This is the swinging root of a hydraulic arm on an underwater vehicle. It turns about an upright pin and carries the arm's shoulder.

Datum: the slew axis at mid-height, x towards the arm.
- Pin 20 mm, in two pressed bushes of 25 mm outside diameter and 35 mm length. Their 1.9 mm flanges run between fixed lugs 124 mm apart. The bracket's web lies 35 mm from the axis.
- A cylinder turns the block by a 20 mm pin, 70 mm from the axis and 62° round from x, to the left on one arm and to the right on the other. The middle of its eye lies 72.5 mm above the datum. Force: 5.4 kN at relief.
- Two shoulder plates, 80 mm apart inside, each with four M8 screws at x 62 and 82, 44 mm above and below the datum.
- The arm holds 250 N at 1.11 m.
- A zinc anode on an M6 stud, in salt water. Eight a year.

Hub, lever and shoulder seat lie so close together that one milled block of 6061-T6 is simpler than a bolted group. Both bores are reamed in one set-up, which keeps the two pins parallel.

The block is 120 mm high. With two 1.9 mm flanges that leaves 0.2 mm of play between the lugs. The height also helps the bushes: 250 N at 1.11 m is 278 N m, and over the 85 mm between their middles that makes 3.3 kN each, or 4.7 MPa on 20 x 35 mm. The cylinder at relief adds up to 7.3 kN on the upper bush, which then bears 15 MPa under the payload.

The hub's radius of 30 mm passes the web with 5 mm to spare. The lever's bore runs through the full height, so the same block, turned over, serves the other arm.

The sides are flat and 80 mm apart, with M8 threads 22 mm deep. The front face, at x 96, takes the anode. Two recesses 7 mm deep in the hub's flank save weight.

The part in build123d (millimetres):

```python
"""Slew block."""

import math
from build123d import *

UP = (0, 0, 1)
PORT = (1, 0, 0)
FORE = (0, -1, 0)
BOTH = (-1, 1)
PITCH = {3: 0.5, 4: 0.7, 5: 0.8, 6: 1, 8: 1.25, 10: 1.5, 12: 1.75, 16: 2}
LEAD = 0.8  # lead-in chamfer of bores, spigots and shaft ends
BUTTON_ANODE = (25, 12, 7)  # diameter, height, length of its M6 stud
PIN_D = 20
INNER_HALF = 40
BLOCK_Z = 138
BLOCK_H = 120
BLOCK_FRONT = 96
BLOCK_HUB_R, BLOCK_RECESS, BLOCK_RECESS_X = 30, (84, 18, 7), (-5, 19)
SLEW_LEVER = (70 * math.cos(math.radians(62)), 70 * math.sin(math.radians(62)))
YOKE_SCREWS = [(x, BLOCK_Z + s * 44) for x in (62, 82) for s in BOTH]
HANGING = (Align.CENTER, Align.CENTER, Align.MAX)


def outline(*corners):
    """A face through corners (x, y), rounded where they are (x, y, radius)."""
    with BuildSketch() as face:
        Polygon(*[c[:2] for c in corners], align=None)
        for x, y, radius in (c for c in corners if len(c) == 3):
            fillet(face.vertices().sort_by_distance((x, y, 0))[0], radius)
    return face.sketch


def lobes(*circles):
    """A link's face: circles (x, y, radius), listed anticlockwise, and the tangents round them."""
    touch = []
    for (x0, y0, r0), (x1, y1, r1) in zip(circles, circles[1:] + circles[:1]):
        a = math.atan2(y1 - y0, x1 - x0) - math.acos((r0 - r1) / math.hypot(x1 - x0, y1 - y0))
        touch += [(x0 + r0 * math.cos(a), y0 + r0 * math.sin(a)), (x1 + r1 * math.cos(a), y1 + r1 * math.sin(a))]
    with BuildSketch() as face:
        with BuildLine():
            for k in range(0, len(touch), 2):
                flank = Line(touch[k], touch[k + 1])
                TangentArc(touch[k + 1], touch[(k + 2) % len(touch)], tangent=flank % 1)
        make_face()
    return face.sketch


def windows(places, radius=40):
    """Openings with round corners, each given by its middle and its two sizes."""
    with BuildSketch() as openings:
        for x, y, *size in places:
            with Locations((x, y)):
                RectangleRounded(*size, radius)
    return openings.sketch


def facing(points, way):
    return [Plane(origin=p, z_dir=way).location for p in points]


def drill(points, way, d, depth):
    """Holes into a face that looks along way."""
    with Locations(*facing(points, way)):
        Cylinder(d / 2, depth, align=HANGING, mode=Mode.SUBTRACT)


def tap(points, way, size, depth, pitch=None):
    """Blind tapped holes: the thread at its major diameter, and the tap drill two pitches deeper."""
    pitch = pitch or PITCH[size]
    drill(points, way, size, depth)
    drill(points, way, round(size - pitch + 0.01, 1), depth + 2 * pitch)


def recesses(points, way, across, size):
    """Shallow panels, as long (along across), wide and deep as size gives, in a face that looks along way."""
    for point in points:
        extrude(Plane(point, x_dir=across, z_dir=way) * windows([(0, 0, *size[:2])], 4), -size[2], mode=Mode.SUBTRACT)


def anode_seat(point, way):
    tap([point], way, 6, BUTTON_ANODE[2] + 1.5)


def lead_in(points, way, d, size=LEAD):
    """Chamfers the mouths of bores of diameter d."""
    with Locations(*facing(points, way)):
        Cone(d / 2, d / 2 + size, size, align=HANGING, mode=Mode.SUBTRACT)


with BuildPart() as block:
    with BuildSketch() as plan:
        add(lobes((0, 0, BLOCK_HUB_R), (*SLEW_LEVER, 17)))
        add(outline((0, -BLOCK_HUB_R), (38, -BLOCK_HUB_R, 12), (50, -INNER_HALF), (BLOCK_FRONT, -INNER_HALF, 3), (BLOCK_FRONT, INNER_HALF, 3), (20, INNER_HALF), (0, 0)))
        fillet(plan.vertices().sort_by_distance((43, INNER_HALF, 0))[0], 6.5)
    extrude(amount=BLOCK_H / 2, both=True)
    drill([(0, 0, BLOCK_H / 2)], UP, 25, BLOCK_H)
    drill([(*SLEW_LEVER, BLOCK_H / 2)], UP, PIN_D, BLOCK_H)
    anode_seat((BLOCK_FRONT, 0, 0), PORT)
    recesses([(x, -BLOCK_HUB_R, 0) for x in BLOCK_RECESS_X], FORE, UP, BLOCK_RECESS)
    for s in BOTH:
        lead_in([(0, 0, s * BLOCK_H / 2)], (0, 0, s), 25)
        lead_in([(*SLEW_LEVER, s * BLOCK_H / 2)], (0, 0, s), PIN_D)
        tap([(x, s * INNER_HALF, z - BLOCK_Z) for x, z in YOKE_SCREWS], (0, s, 0), 8, 22)

result = block.part
```
